Please design the small lid over a service opening in a robot's wrist. Behind it are two cable plugs that a fitter unplugs now and then. It only keeps dust and fingers out.

Take the opening's centre as datum.

- Opening: 36 diameter, in a flat plate 3 mm thick.
- Fixing: M2.5 threads in the casting behind that plate, at ±17.5 both ways. The plate has clearance holes there.
- Round heads of the plate's own screws, 4.8 diameter, stand at ±26 and ±5.
- The forearm swings past, so lid and screw heads together may stand at most 5 proud of the plate.

The surroundings are painted, and the robot works indoors. There are two openings on each wrist, which makes 200 lids a year.

Nothing loads this lid, so it can be as thin as stays flat in handling. I take 1 mm 5052 sheet, laser-cut, tumbled and painted.

It is a 42 mm square with 3 mm corners. That laps the 36 mm opening by 3 mm at the narrowest point and stops 2.6 mm short of the neighbouring screw heads. A round lid that also covered the screws, which sit 24.7 mm from the centre, would run into those heads.

Four 2.9 mm holes match the threads and leave 2 mm of sheet to each edge. An M2.5 × 8 screw passes the lid and the 3 mm plate and still gets 4 mm of thread in the casting. With button heads the whole stands 2.4 mm proud, about half of what the forearm allows.

The part in CadQuery (millimetres):

```python
"""Wrist lid."""

import cadquery as cq


def corners(u, v, at=(0, 0)):
    return [(at[0] + a * u, at[1] + b * v) for a in (1, -1) for b in (1, -1)]


CLEAR = {2: 2.4, 2.5: 2.9, 3: 3.4, 4: 4.5, 5: 5.5, 6: 6.6, 8: 9}
WRIST_WINDOW = (-3, -2.5)
WRIST_LID = 42
WRIST_LID_T = 1
WRIST_LID_SCREWS = corners(17.5, 17.5, WRIST_WINDOW)


def make_wrist_lid():
    """Behind it lie the two cable plugs. Drawn from the wrist's centre: the opening's centre is at WRIST_WINDOW."""
    return (
        cq.Workplane("XY")
        .center(*WRIST_WINDOW)
        .rect(WRIST_LID, WRIST_LID)
        .extrude(WRIST_LID_T)
        .edges("|Z")
        .fillet(3)
        .cut(
            cq.Workplane("XY")
            .pushPoints(WRIST_LID_SCREWS)
            .circle(CLEAR[2.5] / 2)
            .extrude(WRIST_LID_T)
        )
    )


result = make_wrist_lid()
```
